A robot's turret must turn a full ±180° and a degree or so more before it is stopped, so its 84 mm wide lug pushes a loose slider ahead of it into a folding steel cup. Design that slider. Heights count from the guide's seat: the guide's slot is 37 mm wide, widened to 58 mm between 14 and 40 mm, and its cover ends at 60 mm. The lug's underside passes at 64 mm. The cups, 43 mm across, have their axis at 27 mm and their mouths 138 mm either side of the middle; the lug must be able to pass the middle from both sides. A crash brings 170 kN. 300 a year.

The load enters high, at the lug, and leaves low, at the cup, so the dog must resist bending and tipping. It is flame-cut from tempered 42CrMo4 plate, 55 mm thick, and milled on both flanks.

The horn is 50 × 34 mm and rises to 90 mm, which gives the lug 22 mm of flat contact below the 4 mm rounding of its top corners. The force acts about 21 mm above the foot: 170 kN × 21 mm over 34 × 50² / 6 = 14,200 mm³ is 252 MPa.

The foot is 120 mm long, so it travels 138 − 60 = 78 mm to either cup. Lug and horn need 42 + 25 = 67 mm of that to stand side by side at the middle.

Milling leaves wings of the full 55 mm between heights 14 and 39.5. They run under the cover and hold the dog down against 170 kN × 48 mm = 8.2 kN m of tipping. Play is 1.5 mm a side.

The model, in build123d:

```python
"""Stop dog, lying on its flank: y is the height above the guide's seat, and z runs through the plate."""

import math
from collections import namedtuple
from build123d import *

STOP_FRAME_T = 40
STOP_LEDGE = 14
STOP_COVER_T = 20
DOG_FOOT = (120, 55)
DOG_HORN = (50, 34)
DOG_H = 90


def at(x, y, z, way):
    """A work plane whose z points along way, such as "-Y"."""
    return Plane((x, y, z), (0, 1, 0) if way[1] == "X" else (1, 0, 0), tuple(int(way[0] + "1") * (k == way[1]) for k in "XYZ"))


def oblong(x0, y0, x1, y1, r=0):
    return [(x0, y0, r), (x1, y0, r), (x1, y1, r), (x0, y1, r)]


def outline(corners):
    """The face inside corners (x, y) or (x, y, radius)."""
    points, bends, edges = [Vector(*c[:2]) for c in corners], [], []
    for k, p in enumerate(points):
        a, b = (points[k - 1] - p).normalized(), (points[(k + 1) % len(points)] - p).normalized()
        r, half = (*corners[k], 0)[2], math.radians(a.get_angle(b)) / 2
        bends.append((p + a * (r / math.tan(half)), p + (a + b).normalized() * (r / math.sin(half) - r), p + b * (r / math.tan(half))) if r else (p,))
    for bend, after in zip(bends, bends[1:] + bends[:1]):
        if len(bend) == 3:
            edges.append(Edge.make_three_point_arc(*bend))
        if (after[0] - bend[-1]).length > 1e-6:
            edges.append(Edge.make_line(bend[-1], after[0]))
    face = Face(Wire(edges))
    return face if face.normal_at().Z > 0 else Face(Wire([e.reversed() for e in edges[::-1]]))


def prism(plane, corners, z0, z1):
    return Solid.extrude(plane.offset(z0) * outline(corners), plane.z_dir * (z1 - z0))


class Pad(namedtuple("Pad", "plane corners high", defaults=(14,))):
    """A flat face inside an outline."""
    def solids(self):
        return [prism(self.plane, self.corners, 0, self.high)]


def apart(a, b):
    """Whether two bounding boxes leave a gap."""
    return max(*(a.min - b.max), *(b.min - a.max)) > 1


def machine(cuts):
    """Takes the features off the part that is being built, one after the other; those that lie apart go in one pass."""
    done = []
    for solid in (solid for cut in cuts for solid in cut.solids()):
        box = solid.bounding_box()
        done.append((max((k + 1 for k, other, _ in done if not apart(box, other)), default=0), box, solid))
    for turn in sorted({k for k, _, _ in done}):
        add([solid for k, _, solid in done if k == turn], mode=Mode.SUBTRACT, clean=False)


def seen(side, corners):
    """With side 1, corners (x, y) as they lie on a plane that faces down, whose own y runs the other way."""
    return [(x, -side * z, *r) for x, z, *r in corners]


def top(z):
    return at(0, 0, z, "+Z")


def bottom(z):
    return at(0, 0, z, "-Z")


def plate(corners, thick, holes=(), windows=(), cuts=()):
    """A flat piece on z = 0; holes are (diameter, points)."""
    with BuildPart() as p:
        with BuildSketch():
            add(outline(corners))
            for window in windows:
                add(outline(window), mode=Mode.SUBTRACT)
            for d, points in holes:
                with Locations(*points):
                    Circle(d / 2, mode=Mode.SUBTRACT)
        extrude(amount=thick)
        machine(cuts)
    return p.part


DOG_FOOT_H, DOG_STEP = STOP_FRAME_T - 0.5, (DOG_FOOT[1] - DOG_HORN[1]) / 2
DOG_FLANKS = [oblong(-DOG_FOOT[0] / 2, z0, DOG_FOOT[0] / 2, z1) for z0, z1 in ((DOG_FOOT_H, DOG_H + 4), (STOP_LEDGE - 52, STOP_LEDGE))]
DOG_CUTS = [cut for side in DOG_FLANKS for cut in (Pad(top(DOG_FOOT[1] - DOG_STEP), side, DOG_STEP), Pad(bottom(DOG_STEP), seen(1, side), DOG_STEP))]
cuts = DOG_CUTS

back = STOP_FRAME_T + STOP_COVER_T - 6
side = [(DOG_FOOT[0] / 2, 2, 3), (DOG_FOOT[0] / 2, back, 3), (DOG_HORN[0] / 2, back, 8), (DOG_HORN[0] / 2, DOG_H, 4)]

result = plate(side + [(-x, *rest) for x, *rest in side[::-1]], DOG_FOOT[1], cuts=cuts)
```
